Behind a wooden tissue box stands a row of loose square plates, and the box's rear wall must hold the first of them without anything showing on its outer face. That plate is 100 mm square and carries four N45 disc magnets, 12 x 4 mm, south toward the wall, 2 mm under its face in a 68 mm square centred 47 mm above the wall's lower edge; when the box is lifted, the row hangs on this joint with 5.3 N, and it should hold harder than the joints further out, which have 5 mm between magnets. The wall is 90 mm high, glued between rosewood side walls 100 mm apart outside, whose 45° mitres are 4 mm deep, with rebates behind them that run 8 mm in from the rear; a lid's underside hangs 5 mm down inside, 8.6 mm from the outer face. Yearly need is 300.

At a friction of 0.3, carrying 5.3 N takes 5.3 / 0.3 = 18 N of magnetic pull. Four matching 12 x 4 mm discs, set in the same square, face the plate's magnets through 2 + 2 = 4 mm. I estimate 40 N, to be tested. That gap is smaller than the 5 mm further out, so the outer joints part before this one.

The wall is rosewood, 8 mm thick, with level grain like its neighbours. Four pockets, 12.2 mm across and 6 mm deep, are bored from inside and leave 2 mm of unbroken wood outside. Each takes a magnet and a 2 mm wooden plug, sanded flush so that the lid passes. The upper pockets keep 2.9 mm of wood above them.

The ends are mitred through 4 mm and square from there inward, to seat in the rebates. Pockets and joints are all routed from the inside.

The model, in OpenSCAD:

```openscad
// Rear wall.

$fn = 96;

SIZE = 100; // height and width of the box, side of a plate
EASE = 0.5; // chamfer on the edges that a hand meets
FLOOR_T = 3;
LID_T = 7;
WALL_H = SIZE - FLOOR_T - LID_T;
REAR_T = 8; // the rear wall, which leaves 2 mm of wood over its magnets
MITRE = 4; // the outer part of each corner is mitred, the rest rebated
MAGNET_D = 12;
MAGNET_T = 4;
MAGNET_PITCH = 68; // that of the plate's magnets
POCKET_D = MAGNET_D + 0.2; // room for epoxy
PLUG_T = 2; // covers a magnet on the wall's inside
POCKET_DEPTH = MAGNET_T + PLUG_T;
PLATE_POCKETS = [for (p = [[-1, -1], [1, -1], [1, 1], [-1, 1]]) p * MAGNET_PITCH / 2];
WALL_POCKETS = [for (p = PLATE_POCKETS) p + [0, SIZE / 2 - FLOOR_T]];
eps = 0.01;

// A wall lying inside up, its lower edge on y = 0, its left and right end mitred up to z = MITRE and square above.
module make_wall(length, thickness) {
    end = length / 2;
    // the chamfer meets the mitre at half its height
    joint = [
        [end - EASE, 0],
        [end - EASE / 2, EASE / 2],
        [end - MITRE, MITRE],
        [end - MITRE, thickness]
    ];
    difference() {
        translate([0, WALL_H, 0])
            rotate([90, 0, 0])
                linear_extrude(WALL_H)
                    polygon(concat(joint, [for (i = [3:-1:0]) [-joint[i][0], joint[i][1]]]));
        // chamfer along the upper edge
        rotate([90, 0, 90])
            linear_extrude(length + 2 * eps, center = true)
                polygon([
                    [WALL_H - EASE - eps, -eps],
                    [WALL_H + eps, -eps],
                    [WALL_H + eps, EASE + eps]
                ]);
    }
}

difference() {
    make_wall(SIZE, REAR_T);
    for (p = WALL_POCKETS)
        translate([p[0], p[1], REAR_T - POCKET_DEPTH])
            cylinder(d = POCKET_D, h = POCKET_DEPTH + eps);
}
```
